- Moving catch of the latch at the right end of a crib gate, drawn back by a thumb.
- Datum: centre of the gate rail's end, gate shut; "along" means toward the post.
- Housing chamber: 20.6 wide, 34.6 high, 0 to 21 mm along, open below from 3 mm. The housing's outside, over the rail's end, is 13.3 mm outward and 21.3 mm down.
- Stud head: 10 mm across, from 15 to 20 mm along, centred 4.5 mm outward and 3.5 mm up. It arrives from the crib side and must push the catch aside.
- Post face: 26 mm along.
- A 6 x 50 mm steel pin, held fast 8 mm below the datum, slides in the rail against a 4.7 N spring.
- Travel 8 mm; thumb force up to 20 N; 125 N from a leaning child.
- Small fingers must not get in from below when it is shut.
- 6,000 a year.

Sliding under a light spring calls for low friction, so this is acetal. The mould parts at the face of the back plate, 13.5 mm along, so two plain halves are enough.

The plate is 2.5 mm thick with 0.4 mm play a side. From it a hollow nose, 14 mm high, runs to 21 mm, 6 mm past the tip of the stud's head. Drawn back 8 mm, it clears by 2 mm. The side that holds the head is nearly square to the push, so a leaning child can't drive the slider back. The other side is a 30 degree ramp that the arriving head pushes aside.

The pin sits 7.5 mm deep in a 5.9 mm bore. Its length keeps the slider straight under an off-axis thumb.

Outside hangs a 17 mm wide tab with an 8 mm high thumb rib, 18 mm from the post. A plate under the housing covers the window.

CAD program (OpenSCAD, mm):

```openscad
// Right latch slider.

$fn = 96;
eps = 0.01;

THICK = 20;
EDGE_R = 3;
RAIL_H = 36;
WALL = 3;
DRAFT = 0.6;
SHUT_OFF = 3;
SOCKET_PLAY = 0.3;
CHAMBER_L = 21;
SHOULDER = 1;
RAMP = 30;
// face of its back plate, wall, play a side
SLIDER_X = 13.5;
SLIDER_T = 2.5;
SLIDER_PLAY = 0.4;
NOSE_H = 14;
NOSE_LAND = 0.5;
NOSE_PLAY = 0.5;
// closes the housing's window to fingers
GUARD_W = 22;
GUARD_GAP = 0.7;
TAB_W = 17;
TAB_T = 3;
TAB_DROP = 40;
// thumb rib on the tab's outer face, 18 from the post
GRIP_H = 8;
GRIP_L = 34;
GRIP_Z = -14;
HUB_D = 11;
HUB_BORE = 5.9;
HUB_IN = 7.5;
WEB_T = 2;
PIN_Z = -8;
PIN_BORE = 6.8;
STUD_Y = -4.5;
STUD_Z = 3.5;
STUD_HEAD_D = 10;
SOCKET_W = THICK + 2 * SOCKET_PLAY;
SOCKET_H = RAIL_H + 2 * SOCKET_PLAY;
CHAMBER_H = SOCKET_H - 2 * SHOULDER;
HOUSING_Y = SOCKET_W / 2 + WALL;
HUB_X = SLIDER_X - SLIDER_T;

TAB_Y = -HOUSING_Y - GUARD_GAP;
GUARD_Z = -SOCKET_H / 2 - WALL - GUARD_GAP;

width = SOCKET_W - 2 * SLIDER_PLAY;
plate_z = GUARD_Z - SLIDER_T / 2;

// Stands a profile drawn in y and z at x, extruded towards +x.
module along_x(x) {
    translate([x, 0, 0]) rotate([90, 0, 90]) children();
}

// A centred block that narrows by the draft; its root can reach below z = 0.
module drafted(size, length, root = 0) {
    base = size + 2 * root * tan(DRAFT) * [1, 1];
    tip = size - 2 * length * tan(DRAFT) * [1, 1];
    translate([0, 0, -root])
        linear_extrude(height = length + root, scale = [tip[0] / base[0], tip[1] / base[1]])
            square(base, center = true);
}

// A block that narrows both ways from its middle.
module drafted_both(size, length) {
    hull() {
        drafted(size, length);
        mirror([0, 0, 1]) drafted(size, length);
    }
}

// Its flat side holds the stud's head, and its ramp rides over it. With a wall: the pocket that cores it.
module slider_nose(wall = 0, root = 0) {
    flat = STUD_Y + STUD_HEAD_D / 2 + NOSE_PLAY;
    side = SOCKET_W / 2 - SLIDER_PLAY;
    difference() {
        along_x(SLIDER_X - wall)
            translate([(flat + side) / 2, STUD_Z, 0])
                drafted([side - flat - 2 * wall, NOSE_H - 2 * wall], CHAMBER_L - SLIDER_X, root);
        translate([CHAMBER_L, flat + NOSE_LAND, 0])
            rotate([0, 0, RAMP])
                translate([-wall, -50, -50]) cube([50, 100, 100]);
    }
}

// A plate on the housing's outer side that hangs below it, with the thumb rib along its inboard edge.
module slider_tab() {
    rib_y = TAB_Y - TAB_T / 2;
    rib_h = GRIP_H + TAB_T / 2;
    rib_r = (pow(GRIP_L / 2, 2) + pow(rib_h, 2)) / (2 * rib_h);

    difference() {
        intersection() {
            along_x(SLIDER_X)
                translate([TAB_Y - TAB_T, RAIL_H / 2 - TAB_DROP, 0])
                    drafted_both([2 * TAB_T, 2 * TAB_DROP], TAB_W);
            // outline
            translate([SLIDER_X, 0, 0])
                rotate([90, 0, 0])
                    linear_extrude(height = RAIL_H)
                        hull()
                            for (end = [-1, 1])
                                translate([0, end * (TAB_DROP - TAB_W / 2)]) circle(d = TAB_W);
        }
        // beyond the outer face
        translate([SLIDER_X - TAB_W / 2, TAB_Y - TAB_T, 0])
            rotate([0, 0, SHUT_OFF])
                translate([-100, -50, -100]) cube([200, 50, 200]);
    }

    // rib
    along_x(SLIDER_X - TAB_W / 2)
        linear_extrude(height = TAB_T)
            intersection() {
                translate([rib_y - rib_h + rib_r, GRIP_Z]) circle(r = rib_r, $fn = 240);
                translate([rib_y - 2 * rib_h, GRIP_Z - GRIP_L]) square([2 * rib_h, 2 * GRIP_L]);
            }
}

module plate() {
    top = CHAMBER_H / 2 - SLIDER_PLAY;
    along_x(HUB_X)
        linear_extrude(height = SLIDER_T)
            hull() {
                translate([-width / 2, plate_z]) square([width, EDGE_R]);
                for (side = [-1, 1])
                    translate([side * (width / 2 - EDGE_R), top - EDGE_R]) circle(r = EDGE_R);
            }
}

module hub() {
    length = CHAMBER_L - SLIDER_X;
    translate([SLIDER_X, 0, PIN_Z])
        rotate([0, 90, 0])
            cylinder(h = length, r1 = HUB_D / 2, r2 = HUB_D / 2 - length * tan(DRAFT));
}

module web() {
    along_x(SLIDER_X)
        translate([0, (plate_z + PIN_Z) / 2, 0])
            drafted([WEB_T, PIN_Z - plate_z], CHAMBER_L - SLIDER_X);
}

module guard() {
    outer = TAB_Y - TAB_T / 2;
    along_x(SLIDER_X)
        translate([(outer + GUARD_W / 2) / 2, GUARD_Z - SLIDER_T / 2, 0])
            drafted_both([GUARD_W / 2 - outer, SLIDER_T], CHAMBER_L + WALL - SLIDER_X);
}

// Countersunk bore for the pin, from the back of the plate.
module pin_hole() {
    translate([HUB_X, 0, PIN_Z])
        rotate([0, 90, 0])
            translate([0, 0, -eps]) {
                cylinder(h = HUB_IN + eps, d = HUB_BORE);
                cylinder(h = PIN_BORE / 2 + eps, r1 = PIN_BORE / 2 + eps, r2 = 0);
            }
}

difference() {
    union() {
        plate();
        hub();
        web();
        guard();
        slider_nose();
        slider_tab();
    }
    slider_nose(SLIDER_T, eps);
    pin_hole();
}
```
